- Holds a removable lift arm against the left end of a moving carriage. The operator pushes the arm in blind, from the front, and pulls it out by hand.
- Datum: the carriage's end face, its front edge and its mid-height.
- Arm: 2.5 thick and 12 high, top edge at +22, reaching 35 back. Its last 8 taper to 5 high. It has a 3 mm hole 16 back, at +16.
- Load: 4.5 N, hung 95 in front.
- Carriage: two 4 mm dowels stand 10 out of the end, 4 back, at +8 and -5; the arm rests on the upper one. M4 threads are 16 back, at 0 and -14. A 30° lead-in, 7 deep, is cut in its front corner.
- Ball plunger: body 6 × 7, collar 6.5 × 1 at the ball's end. The 5 mm ball stands out 1.6 and springs in.
- Room: 2 in front of the carriage's front edge, 52 behind it.
- Splashes, no grease. 400 a year.

The arm hangs like a lever over the upper dowel, so its tail pushes up. With 4.5 N at 99 mm and the roof bearing about 23 mm behind the dowel, the roof takes 446 / 23 = 19 N. Acetal carries that easily, needs no grease and lets the steel slide. The block is milled from plate, 15 mm thick, 38 mm deep and 46 mm high.

A channel 2.7 mm deep is open towards the carriage and gives the arm 0.2 mm of side play. Its roof is level at the rear and rises by 5° towards the mouth, so a tilted arm still enters. The front corner is cut back at 30° to complete the carriage's lead-in.

The plunger is pressed in from the channel until its collar meets a seat 3.95 mm deep. Its own spring pushes it onto that seat, so it can't work loose. The ball clicks into the arm's hole and holds the arm flat on the carriage. Two 4.05 mm holes locate the block on the dowels, and two M4 screws hold it.

CAD program (FreeCAD, mm):

```python
"""Left socket. x = 0 is the carriage's end face and z = 0 its mid-height; y = 0 lies 9 in front of its front edge."""

import math
import FreeCAD as App
import Part
from FreeCAD import Vector

RIGHT = Vector(1, 0, 0)
CLEAR = {3: 3.4, 4: 4.5, 5: 5.5}  # clearance holes
SMALL_DOWEL = 4
ROD_Y = 21.5
ARM_T = 2.5
CARRIAGE_T = 25
CARRIAGE_FRONT = ROD_Y - CARRIAGE_T / 2
ARM_H, ARM_RISE = 12, 22
NOSE_Y = 44
SOCKET_BACK, SOCKET_Z, SOCKET_T, SOCKET_R = 47, (-19, 27), 15, 2
CHANNEL_DEPTH, CHANNEL_FLOOR, CHANNEL_END, CHANNEL_R = ARM_T + 0.2, ARM_RISE - ARM_H - 0.5, NOSE_Y + 0.3, 3
ROOF_Y, ROOF_FLARE, FUNNEL_L, FUNNEL_ANGLE = 32, 5, 7, 30
FUNNEL_W = FUNNEL_L * math.tan(math.radians(FUNNEL_ANGLE))
SOCKET_DOWELS = [(13, ARM_RISE - ARM_H - SMALL_DOWEL / 2 - drop) for drop in (0, 13)]  # they cross the funnel
SOCKET_PILOT = SMALL_DOWEL + 0.05
SOCKET_SCREWS = [(25, 0), (25, -14)]
PLUNGER_AT, PLUNGER_SUNK = (25, ARM_RISE - ARM_H / 2), 0.25
PLUNGER_D = 6
COLLAR_H = 1
PLUNGER_HOLE, PLUNGER_RECESS, PLUNGER_SEAT = PLUNGER_D - 0.05, 7, CHANNEL_DEPTH + PLUNGER_SUNK + COLLAR_H


def channel_outline():
    """The arm's way in its socket: y, and the height over the carriage's middle."""
    mouth = ARM_RISE + (ROOF_Y - CARRIAGE_FRONT) * math.tan(math.radians(ROOF_FLARE))
    inset = CHANNEL_R * (1 - math.sqrt(0.5))  # from the sharp corner's sides to the middle of its arc
    floor_end = Vector(0, CHANNEL_END - CHANNEL_R, CHANNEL_FLOOR)
    end_low = Vector(0, CHANNEL_END, CHANNEL_FLOOR + CHANNEL_R)
    end_high = Vector(0, CHANNEL_END, ARM_RISE - CHANNEL_R)
    roof_end = Vector(0, CHANNEL_END - CHANNEL_R, ARM_RISE)
    sides = Part.makePolygon([
        roof_end,
        Vector(0, ROOF_Y, ARM_RISE),
        Vector(0, CARRIAGE_FRONT, mouth),
        Vector(0, CARRIAGE_FRONT, CHANNEL_FLOOR),
        floor_end,
    ])
    end = [
        Part.Arc(floor_end, Vector(0, CHANNEL_END - inset, CHANNEL_FLOOR + inset), end_low).toShape(),
        Part.LineSegment(end_low, end_high).toShape(),
        Part.Arc(end_high, Vector(0, CHANNEL_END - inset, ARM_RISE - inset), roof_end).toShape(),
    ]
    return Part.Face(Part.Wire(sides.Edges + end))


def make_right_socket():
    low, high = SOCKET_Z
    mouth = CHANNEL_DEPTH + FUNNEL_W
    socket = Part.makeBox(SOCKET_T, SOCKET_BACK - CARRIAGE_FRONT, high - low, Vector(0, CARRIAGE_FRONT, low))
    corners = [e for e in socket.Edges if abs(e.CenterOfMass.x - SOCKET_T / 2) < 1e-6]
    socket = socket.makeFillet(SOCKET_R, corners)
    cuts = [channel_outline().extrude(RIGHT * CHANNEL_DEPTH)]

    # the outer half of the funnel
    funnel = Part.makePolygon([
        Vector(0, CARRIAGE_FRONT, low),
        Vector(mouth, CARRIAGE_FRONT, low),
        Vector(0, CARRIAGE_FRONT + mouth * FUNNEL_L / FUNNEL_W, low),
        Vector(0, CARRIAGE_FRONT, low),
    ])
    cuts.append(Part.Face(funnel).extrude(Vector(0, 0, high - low)))

    for places, d in ((SOCKET_DOWELS, SOCKET_PILOT), (SOCKET_SCREWS, CLEAR[4])):
        for y, z in places:
            cuts.append(Part.makeCylinder(d / 2, SOCKET_T, Vector(0, y, z), RIGHT))
    plunger = Vector(0, *PLUNGER_AT)
    cuts.append(Part.makeCylinder(PLUNGER_HOLE / 2, SOCKET_T, plunger, RIGHT))
    cuts.append(Part.makeCylinder(PLUNGER_RECESS / 2, PLUNGER_SEAT, plunger, RIGHT))
    for tool in cuts:
        socket = socket.cut(tool)
    return socket.removeSplitter()


result = make_right_socket().mirror(Vector(0, 0, 0), RIGHT)
Part.show(result)
```
